A folded 3 mm steel door hangs on two upright pins hidden inside its right edge. I want the piece that carries the hinge bush in the door.

The bush is a plastic press-in type, 10 mm outside, with a 9 mm long sleeve and a 15 mm flange 1 mm thick. The flange goes underneath, where it rests on the fixed hinge arm and carries the door's weight.

Take the pin's axis as datum, seen from above with the door's front toward you. The door's inner faces lie 10 mm to the right, 25 mm in front and 10 mm behind. A 45° bevel joins right and front, 11.9 mm from the axis. All inside bend radii are 3 mm. The rear face is a lip that ends 9 mm left of the axis.

When someone leans on the open door, the lower pin takes 800 N sideways. The door is used indoors and powder-coated. Make 400 a year.

A bush can't be held in 3 mm sheet, so the door needs a thicker piece that passes the pin's load into its folds. I fill the door's section with a flat plate shaped to its inside. It touches front, bevel, side and lip, finds its own place in plan, and is welded to them on its upper face only. Underneath, a bead would foul the bush's flange, which comes within 2.5 mm of side and lip, and the hinge arm, which lies 1 mm below the plate.

The plate is S235, 8 mm thick, cut by laser and powder-coated with the door. The bush's 9 mm sleeve then goes right through and stands 1 mm proud. At 800 N the bore's bearing pressure is 800 / (10 x 8) = 10 MPa.

The bore is cut small and reamed to 10 mm, because a laser-cut edge is too rough and tapered for a press fit. It is plugged while the door is powder-coated: a coat 0.08 mm thick would narrow it by 0.16 mm. At least 5 mm of plate surrounds it, and the thinnest places are backed by the door's side and lip. The free edge runs 14 mm left of the axis, which leaves 9 mm beside the bore. Corners follow the door's 3 mm inside radii.

The model, in build123d:

```python
"""Hinge lug."""

from build123d import *

WIDE = 600
T = 3
DOOR, BEVEL, SEAM = 45, 20, 4
HINGE_X = WIDE / 2 - 13
HINGE_Y = -17
HINGE_OD = 10  # housing bore
ARM_T = 8
CUT = Mode.SUBTRACT
DOOR_SIDE = [(WIDE / 2 - BEVEL, -DOOR), (WIDE / 2, BEVEL - DOOR), (WIDE / 2, -SEAM)]
DOOR_PLAN = [(-x, y) for x, y in DOOR_SIDE[::-1]] + DOOR_SIDE


def door_inside():
    with BuildSketch() as plan:
        Polygon(*DOOR_PLAN, align=None)
        fillet(plan.vertices(), 2 * T)
        offset(amount=-T)
    return plan.sketch


plan = Pos(-HINGE_X, -HINGE_Y) * door_inside()
with BuildPart() as lug:
    with BuildSketch():
        add(plan)
        Rectangle(2 * 14, 2 * DOOR, mode=Mode.INTERSECT)
        Circle(HINGE_OD / 2, mode=CUT)
    extrude(amount=ARM_T)

result = lug.part
```
